An infrared receiver sits in a round plastic cup on the back of a toy. The cup needs a lid that lets a 38 kHz remote's light in from all round and keeps children's fingers out.

Heights count from the cup's underside.
- The cup is 25 mm outside and 22.2 inside, with its rim at 10.2. Its mouth is bevelled inside, 0.3 mm wide and 0.6 deep.
- Two opposite windows in its wall are 9 mm wide, from 3.7 to 5.1 high.
- A round board, 21.4 across, lies loose on the cup's ribs with its top at 8.6. Beside each window it is notched 8.2 mm wide, to 8.5 mm from the centre.
- Four pins hold the board's position, on a radius of 9 mm, at 35 degrees either side of each window. They are 1.1 thick and end at 9.1. The lid must keep the board down.
- The receiver's lens reaches 13.4.
- The lid is fitted once, without tools or glue.
- 20,000 a year, indoors.

Light must pass and the lid must snap, so it is clear polycarbonate, which takes the bending of a tab better than acrylic. It is injection moulded, with two slides for the tabs.

The shell continues the cup's 25 mm outside with a 1.4 mm wall and ends in a shallow dome at 17 mm. Inside, that leaves 2.2 mm over the lens.

Two tabs, 1.1 mm thick, hang through the board's notches and catch in the windows with 0.55 mm barbs. Going in, a tab bends by about 0.46 mm over 5.2 mm of length. It is curved like the wall, so its outer face lies 0.73 mm from the section's neutral axis, more than half its thickness. The strain there is 3 × 0.73 × 0.46/5.2², or 3.7 %, just under the 4 % that polycarbonate is allowed in a joint closed once. The inner edges, 0.91 mm from the axis, are squeezed by 4.6 %, still short of yield at about 6 %.

The tab's outer face meets the lid's rim just where it is stretched most, and polycarbonate cracks from sharp corners. So that corner has a radius of 0.4 mm; the bevel in the cup's mouth leaves 0.45 mm for it. The radius thickens the tab only close to its root, so the strains above hardly change.

Four short ribs stop 0.15 mm above the board, outside its pins, so the board can't lift and isn't squeezed either.

CAD program (build123d, mm):

```python
"""Receiver dome."""

from build123d import *

DRAFT = 0.6
MODULE_D = 25
MODULE_WALL = 1.4
MODULE_RIM = 10.2
DOME_TOP = 17
MODULE_BORE = MODULE_D - 2 * MODULE_WALL
WINDOW_Z = (3.7, 5.1)
TAB_ANGLE, TAB_T, TAB_BARB, LID_PLAY = 38, 1.1, 0.55, 0.15
TAB_ROOT_R = 0.4  # between a tab's outer face and the lid's rim; it lies in the bevel of the cup's mouth
MODULE_BOARD_Z = 7.4
MODULE_BOARD_T = 1.2
MODULE_BOARD_TOP = MODULE_BOARD_Z + MODULE_BOARD_T
MODULE_RIBS = (55, 125, 235, 305)
SUB = Mode.SUBTRACT


def block(w, d, z0, z1, at=(0, 0), r=0, taper=DRAFT):
    """A box that is w x d at z0 and narrows toward z1."""
    foot = Plane((*at, z0), (1, 0, 0), (0, 0, z1 - z0))
    with BuildPart() as box:
        with BuildSketch(foot):
            RectangleRounded(w, d, r) if r else Rectangle(w, d)
        extrude(amount=abs(z1 - z0))
        if taper:
            draft(box.faces().filter_by(Axis.Z, reverse=True), foot, taper)
    return box.part


def turned(profile, arc=360):
    """A solid of revolution about z from corners (r, z) or (r, z, fillet)."""
    with BuildPart() as solid:
        with BuildSketch(Plane.XZ) as section:
            with BuildLine():
                Polyline(*[p[:2] for p in profile], close=True)
            make_face()
            for r, z, radius in (p for p in profile if len(p) > 2):
                fillet(section.vertices().sort_by_distance((r, z, 0))[0], radius)
        revolve(axis=Axis.Z, revolution_arc=arc)
    return solid.part


def module_lid(outside, inside):
    """A clear shell with two snap tabs, and four ribs that hold the board down."""
    bore = MODULE_BORE / 2
    face, low, catch = bore - LID_PLAY, WINDOW_Z[0] + 0.1, WINDOW_Z[1] - LID_PLAY
    with BuildPart() as room:
        add(turned(inside))
        with PolarLocations(0, 2, 90 - TAB_ANGLE / 2):
            add(turned([(face - TAB_T, MODULE_RIM), (bore + 1, MODULE_RIM), (bore + 1, DOME_TOP), (face - TAB_T - 0.1, DOME_TOP)], TAB_ANGLE), mode=SUB)
        for angle in MODULE_RIBS:
            add(block(2.6, 1.3, DOME_TOP, MODULE_RIM, (bore - 0.15, 0)), rotation=(0, 0, angle), mode=SUB)
    with BuildPart() as lid:
        add(turned(outside))
        add(room.part, mode=SUB)
        with PolarLocations(0, 2, 90 - TAB_ANGLE / 2):
            add(turned([(face - TAB_T + 0.05, low), (face - 0.1, low), (face + TAB_BARB, catch - 0.2), (face + TAB_BARB, catch), (face, catch), (face, MODULE_RIM, TAB_ROOT_R),
                        (face + 1, MODULE_RIM), (face, MODULE_RIM + 1), (face - TAB_T, MODULE_RIM)], TAB_ANGLE))  # its root reaches into the shell
        for angle in MODULE_RIBS:
            add(block(1.2, 1.1, MODULE_RIM, MODULE_BOARD_TOP + LID_PLAY, (bore - 0.75, 0)), rotation=(0, 0, angle))
    return lid.part


r, bore, top = MODULE_D / 2, MODULE_BORE / 2, DOME_TOP

result = module_lid([(0, MODULE_RIM), (r, MODULE_RIM), (r - 0.1, top - 1.6, 3.4), (5, top, 12), (0, top)],
                  [(0, MODULE_RIM), (bore, MODULE_RIM), (bore - 0.1, top - 2.7, 2.1), (5, top - MODULE_WALL, 11), (0, top - MODULE_WALL)])
```
